Job: hold the tail boom of a small unmanned aeroplane to its shape at x 1492, and carry the rear end of the avionics floor. The boom is two thin plastic shells that meet at z 0. Inside, they measure 92.5 mm to each side at the seam, 56.7 up to a flat top and 73.2 down to a rounded belly, tapering slightly aft. A wooden rail, 6 mm thick and 12 high, runs along each side behind the seam and must pass. The floor is 4 mm thick with its top at z -38; it ends here in two tabs, 30 mm wide, at y ±35. Servo leads for the tail cross at y ±40, z 0. Each of the two tail panels can push with about 50 N. Needed: 20 a year.

Thin shells keep their strength only while their section stays true. A closed ring bonded to them all round does that, and the loads are small, so 4 mm birch plywood is enough. It is laser-cut, which gives the outline, slots and notches in one pass.

The outline is 0.12 mm inside the shells for glue and is drawn for the narrower end of the taper, so the frame does not bind. At its front face the taper opens that gap to about 0.6 mm at the sides and 1.1 mm at the belly, so the frame is bonded with filled epoxy, not a thin glue.

A window of 130 x 66 mm, with 26 mm corners, opens the middle for the leads. About 20 mm of wood stay between it and the rail notches, 16 mm above it and 13 mm down to the floor's slots. The large corners avoid sharp starts for cracks.

Slots and notches are 0.25 mm larger than the tabs and rails, so the parts go together by hand and locate each other while the glue sets.

CAD program (CadQuery, mm):

```python
"""Boom frame."""

import math
import cadquery as cq

GLUE = 0.12  # bond line
SLOT_PLAY = 0.25  # round a plywood tab
LIGHT_PLY = 4
LEFT, RIGHT = -1, 1
SIDES = (LEFT, RIGHT)
FUSELAGE = [
    (230, 64, 124, 58, 108),
    (330, 65, 126, 58, 113),
    (450, 65, 127, 58, 115),
    (900, 65, 127, 58, 115),
    (1215, 64, 119, 58, 115),
    (1290, 62, 114, 58, 118),
    (1390, 57, 105, 58, 103),
    (1490, 53, 94, 58, 75),
    (1620, 50, 78, 58, 48),
    (1706, 48, 67, 58, 34),
    (1782, 32, 55, 50, 20),
]
FULLNESS = 2.6  # of the belly's section; 2 is an ellipse
WALL = 1.3
DRAFT = 3
RAIL = (12, 6)  # lies behind the seam; both shells register on it and are bonded to it: height, width
BOOM_FRAME_X = 1492
TAB = 30
FLOOR_Z = -38
FLOOR_TAB_Y = 35


def sin(angle):
    return math.sin(math.radians(angle))


def cos(angle):
    return math.cos(math.radians(angle))


def tan(angle):
    return math.tan(math.radians(angle))


def across(points):
    return [(side * y, z) for y, z in points for side in SIDES]


def station(x):
    """Flat, half width, top and depth at x, on smooth curves through the rows that never overshoot them."""
    rates = [[(v - u) / (b[0] - a[0]) for u, v in zip(a[1:], b[1:])] for a, b in zip(FUSELAGE, FUSELAGE[1:])]
    slopes = [rates[0], *([2 * p * q / (p + q) if p * q > 0 else 0 for p, q in zip(a, b)] for a, b in zip(rates, rates[1:])), rates[-1]]
    k = min(max(sum(row[0] <= x for row in FUSELAGE) - 1, 0), len(rates) - 1)
    h = FUSELAGE[k + 1][0] - FUSELAGE[k][0]
    t = (x - FUSELAGE[k][0]) / h
    return [(1 + 2 * t) * (1 - t) ** 2 * a + t * (1 - t) ** 2 * h * p + t * t * (3 - 2 * t) * b + t * t * (t - 1) * h * q
            for a, b, p, q in zip(FUSELAGE[k][1:], FUSELAGE[k + 1][1:], slopes[k], slopes[k + 1])]


def ring(sizes, inset):
    """The whole outline, drawn at x = 0."""
    flat, half, top, depth = sizes
    half, top, depth = half - inset, top - inset, depth - inset
    shoulder = [(flat + (half - flat) * cos(a), top * sin(a)) for a in range(0, 91, 10)]
    left, right = [(-y, z) for y, z in shoulder], shoulder[::-1]
    radius = lambda a: (abs(cos(a)) ** FULLNESS + abs(sin(a)) ** FULLNESS) ** (-1 / FULLNESS)
    shares = [(radius(a) * cos(a), radius(a) * sin(a)) for a in range(0, 181, 10)]
    belly = [(u * (half - v * depth * tan(DRAFT)), -v * depth) for u, v in shares]
    return (
        cq.Workplane("YZ")
        .spline(left, parameters=list(range(len(left))))
        .lineTo(*right[0])
        .spline(right, parameters=list(range(len(right))))
        .spline(belly, parameters=list(range(len(belly))))
        .wire()
    )


def frame_outline(start, end):
    """What fits the shells between start and end, drawn at x = 0."""
    return ring([min(a, b) for a, b in zip(station(start), station(end))], WALL + GLUE)


def flank(x, z, inset=0.0):
    """The fuselage's half width at that height."""
    flat, half, top, depth = station(x)
    if z < 0:
        return (half - inset + z * tan(DRAFT)) * (1 - (-z / (depth - inset)) ** FULLNESS) ** (1 / FULLNESS)
    return flat + (half - inset - flat) * math.sqrt(1 - (z / (top - inset)) ** 2)


def window(y, z, width, high, radius):
    return (
        cq.Workplane("YZ", origin=(0, y, z))
        .rect(width, high)
        .extrude(LIGHT_PLY)
        .edges("|X")
        .fillet(radius)
    )


def rail_edge(x):
    return min(flank(x, way * RAIL[0] / 2, WALL + GLUE) for way in (-1, 1))


ends = (BOOM_FRAME_X, BOOM_FRAME_X + LIGHT_PLY)

result = (
    frame_outline(*ends)
    .extrude(LIGHT_PLY)
    # Slots for the floor's tabs
    .pushPoints(across([(FLOOR_TAB_Y, FLOOR_Z - LIGHT_PLY / 2)]))
    .rect(TAB + SLOT_PLAY, LIGHT_PLY + SLOT_PLAY)
    .cutBlind(LIGHT_PLY)
    # Where the seam rails lie
    .pushPoints(across([(min(rail_edge(x) for x in ends), 0)]))
    .rect(2 * RAIL[1] + SLOT_PLAY, RAIL[0] + SLOT_PLAY)
    .cutBlind(LIGHT_PLY)
    .cut(window(0, 8, 130, 66, 26))
)
```
